A robot's upper arm is a 60 mm tube held at the shoulder from both sides; this part, 1,200 a year, is the undriven side, and leads a 2.8 mm cable bundle from the shoulder's axis into the tube. With x along the tube and z up from that axis, and y out from the arm's middle, a 30 × 42 × 7 bearing slides into a hub whose seat runs from y 27.5 to its face at 35; the tube's side is at y 30 from x 53 on, with M4 threads at (62, 20), (86, 20), (62, 37) and (102, 37), a cable slot 7 mm wide along z 6 from its end to x 74.5, and a width that varies as extruded. A cover with its inside at y 40.5 has 4 mm pegs at (30, 33) and (15, −13) and an M3 screw at (0, 0); the joint turns 180°, and the bearing takes 700 N.

The plate is milled from 7075 in one piece with a hollow stub for the bearing. The stub is 30 mm across and 8 mm long, and its 24 mm bore lets the cables through near the axis, where they mainly twist.

The bearing sits against a low shoulder on the stub, and keeps 0.8 mm from the end of its seat. The plate itself clears the hub's face by 0.5 mm, so the tube's raw width may fall short by that much before the plate rubs. The bearing also sets the plate's place, so there are no dowels, only 4.5 mm holes. 700 N square to the tube make 55 N m at the M4 screws, whose middle is 78 mm off. With screws in the tube's four threads alone, friction would hold 4 × 750 N × 18 mm = 54 N m, and would have to carry the 700 N itself as well, so the plate would slip at about 660 N, short of the full peak. So it has two more M4 screws, at (74, 20) and (82, 37), and the tube's designer is asked for two more M4 threads there, like the other four but on this side only. Six screws hold 6 × 750 N × 15.4 mm = 69 N m, and the plate slips only at about 860 N.

The plate is 4 mm thick, with a 5.5 mm pad down to the tube. The screw heads are sunk 4.2 mm. A slot 8 mm wide and 3 mm deep leads the cables to the tube.

CAD program (build123d, mm):

```python
"""Idler cheek plate."""

from types import SimpleNamespace
from build123d import *

UPPER_ARM = 342
LEAD = 0.3
FLOAT, TUBE_FLOAT = 0.3, 0.8  # end play at a support bearing, and at the one that lies beyond the arm tube's raw width: the drive's own bearing sets the link's place
CLEAR = {2: 2.4, 2.5: 2.9, 3: 3.4, 4: 4.5, 5: 5.5, 6: 6.6}  # ISO 273 medium
COUNTERBORE = {2.5: 5, 3: 6, 4: 7.5}
TIE_BAR = 1
TIE_HOLE = (3, 2.4)
TIE_ROOM = 8
LARGE = SimpleNamespace(
    module=0.4, sun=12, planet=54, shift=0.3, planet_z=-17.2, planet_h=8.4, planet_bore=8.99, axle=5, pin=5, rear_pin=4,  # N6 and h5 for the needle bearings HK0508
    pinion=(0.8, 18, 0.3), pinion_h=16.4, spline_d=15.6, needles=8, collar=(7, 1.5),  # a stepped planet: its wheel meshes with the sun, and its pinion (module, teeth, shift) with the ring
    bearing=(40, 51, 5), bearing_z=2, seal=44, face=14.5, flange_d=43, flange_z=-0.6, screw=4, screw_r=10.5,
    ring=51, ring_addendum=0.75, ring_d=48, ring_z=-8.3, ring_h=7.5, seat_bore=49.6, seat_z=-24.5, seat_flange_d=75, seat_flange_z=-1, seat_screw_r=33, shield_d=51, shield_z=-23,
    carrier_d=36, carrier_z=-23.4, carrier_h=6, shaft=[(5, -23.4), (4.55, -29.5), (4, -35)], knurl=4.55, relief=(4.2, 2.65),  # the knurl rises to 4.8, so the front bearing passes it
    front_bearing=(5, 11, 5), rear_bearing=(4, 9, 4), rear_bearing_z=-33.5, flat_r=17.5, flat_z=9,
    stator_d=72, stator_bore=54, stack_z=-22, stack=17, turns=2.5, slots=24, poles=28,
    rotor_d=80, yoke_bore=76.6, rotor_z=-27, rotor_h=22, bore=82, bolt_r=44.5, bolts=6,
    plate_d=96, plate_z=-32, plate_h=3.5, length=42, board_d=70, board_z=-39.5, board_h=1.6, board_screw=2.5, board_screw_r=31.5,
    encoder=(43, 45.2, 2), encoder_z=-0.4, lead_angle=30, window=42,
    sockets=((27.5, 0), (14, -60)), motor_pads=(25.5, 40), pad_pitch=4.4, pad_hole=1.75, encoder_socket=(25, 76), loop_r=(26.5, 21), tie_angle=-30, notch=17)
SHOULDER_IDLER = (30, 42, 7)
SHOULDER_BORE = 24
HUB_LIP_Z = (5.5, 6.5)
TUBE = 60
TUBE_START = 53
RIB_Z = (20, 37)
CHEEK_Y = 35.5
CHEEK_PLATE_H = 4
CHEEK_PLATE = [(-25, 1.5, 6), (26.5, 42, 6), (124, 42, 3), (58, -15, 8), (0, -20, 12), (-17, -15, 6)]
CHEEK_SCREWS = [(62, RIB_Z[0]), (86, RIB_Z[0]), (62, RIB_Z[1]), (102, RIB_Z[1]), (74, RIB_Z[0]), (82, RIB_Z[1])]  # the last two are on the idler side only, where no dowels help
CHEEK_WINDOW = [(20, 12, 4), (48, 12, 4), (48, 27, 4), (30, 25, 4)]
CHEEK_PEGS, PEG_D = [(30, 33), (15, -13)], 4
ARM_CABLE_Z = 5
CHEEK_TIE = 35
Y = Vector(0, 1, 0)


def facing(way, points):
    """Places whose z looks the given way."""
    return [Plane(origin=p, z_dir=way).location for p in points]


def on_side(hand, y, points):
    """Places on the left (-1) or right (1) face of a link, looking outward."""
    return facing(Y * hand, [(x, hand * y, z) for x, z in points])


def side(y):
    """Sketch plane with the link's x and z; it looks to -y."""
    return Plane.XZ.offset(-y)


def outline(points):
    """A face through corners (x, y) or (x, y, radius)."""
    face = Face(Wire.make_polygon([p[:2] for p in points]))
    for x, y, radius in (p for p in points if len(p) == 3 and p[2]):
        face = face.fillet_2d(radius, [face.vertices().sort_by_distance((x, y, 0))[0]])
    return face if face.normal_at().Z > 0 else -face


def cut_round(section):
    add(Solid.revolve(Plane.XZ * outline([(0, section[0][1]), *section, (0, section[-1][1])]), 360, Axis.Z), mode=Mode.SUBTRACT)


def drilled(d, depth, lead=0):
    cut_round([(d / 2 + lead, 0), (d / 2, -lead), (d / 2, -depth)] if lead else [(d / 2, 0), (d / 2, -depth)])


def counterbored(size, depth, above):
    """A clearance hole under a cap screw's seat, and room for its head above."""
    cut_round([(COUNTERBORE[size] / 2, above), (COUNTERBORE[size] / 2, 0), (CLEAR[size] / 2, 0), (CLEAR[size] / 2, -depth)])


CHEEK_OUT = CHEEK_Y + CHEEK_PLATE_H
CHEEK_SEAT = CHEEK_OUT - 4.2  # under the heads of the plates' screws


def cheek_plate(hand, corners):
    """The driven plate is dowelled to the tube; the idler plate takes its place from its bearing, and is then screwed tight."""
    with BuildPart() as plate:
        extrude(side(hand * CHEEK_Y) * outline(corners), CHEEK_PLATE_H, dir=Y * hand)
        with BuildSketch(side(hand * CHEEK_Y)):
            add(outline(corners))
            with Locations((TUBE_START + 2, RIB_Z[0] - 8)):
                Rectangle(UPPER_ARM, TUBE, align=Align.MIN, mode=Mode.INTERSECT)
        extrude(amount=CHEEK_Y - TUBE / 2, dir=Y * -hand)
        extrude(side(hand * CHEEK_Y) * outline(CHEEK_WINDOW), CHEEK_PLATE_H, dir=Y * hand, mode=Mode.SUBTRACT)
        with Locations(on_side(hand, CHEEK_SEAT, CHEEK_SCREWS)):
            counterbored(4, CHEEK_SEAT - TUBE / 2, CHEEK_OUT - CHEEK_SEAT)
        with Locations(on_side(hand, CHEEK_OUT, CHEEK_PEGS)):
            drilled(PEG_D + 0.2, CHEEK_PLATE_H, LEAD)
        with Locations(on_side(hand, CHEEK_OUT, [(0, 0)])):
            drilled(3, CHEEK_PLATE_H)
    return plate.part


def idler_stub(bearing, bore, shoulder, through=0, play=FLOAT):
    """A hollow stub axle that stands on z = 0; its bore goes on so far into the plate."""
    r, top = bearing[0] / 2, shoulder + bearing[2]
    add(Solid.make_cylinder(r + 1.2, shoulder - play))
    add(Solid.revolve(Plane.XZ * outline([(0, 0), (r, 0), (r, top - LEAD), (r - LEAD, top), (0, top)]), 360, Axis.Z))
    cut_round([(bore / 2, top), (bore / 2, -through)])


def along(line, start, end):
    return Edge.make_line(line.position_at(start, PositionMode.LENGTH), line.position_at(end, PositionMode.LENGTH))


def slot_tie(line, y, reach):
    """A tie's place on the floor of an idler plate's slot."""
    spot, way = line.position_at(reach, PositionMode.LENGTH), line % 0
    return Plane(origin=(spot.X, y + TIE_BAR, spot.Y), x_dir=(way.X, 0, way.Y), z_dir=Y).location


def tie_holes(tie):
    with Locations([tie * Pos(0, hand * TIE_HOLE[1], 0) for hand in (-1, 1)]):
        drilled(TIE_HOLE[0], TIE_BAR)


def harness_slot(line, inner, outer, openings, tie):
    """A slot in an idler plate's outer face. The harness is tied to its floor, which is open where it comes in and goes out."""
    for way, y in ((line, inner + TIE_BAR), *((along(line, *ends), inner - 2) for ends in openings)):
        with BuildSketch(side(y)) as slot:
            SlotArc(way, TIE_ROOM)
        extrude(slot.sketch, outer - y, dir=Y, mode=Mode.SUBTRACT)
    tie_holes(tie)


CHEEK_WAY = Edge.make_line((7, 0), (TUBE_START + 7, ARM_CABLE_Z))
CHEEK_TIE_SPOT = slot_tie(CHEEK_WAY, CHEEK_Y, CHEEK_TIE)

with BuildPart() as plate:
    add(cheek_plate(1, CHEEK_PLATE))
    with Locations(facing(-Y, [(0, CHEEK_Y, 0)])):
        idler_stub(SHOULDER_IDLER, SHOULDER_BORE, CHEEK_Y - LARGE.length / 2 - HUB_LIP_Z[1] - SHOULDER_IDLER[2], play=TUBE_FLOAT)
    harness_slot(CHEEK_WAY, CHEEK_Y, CHEEK_OUT, [(0, 0.5), (CHEEK_WAY.length - 8, CHEEK_WAY.length)], CHEEK_TIE_SPOT)

result = plate.part
```
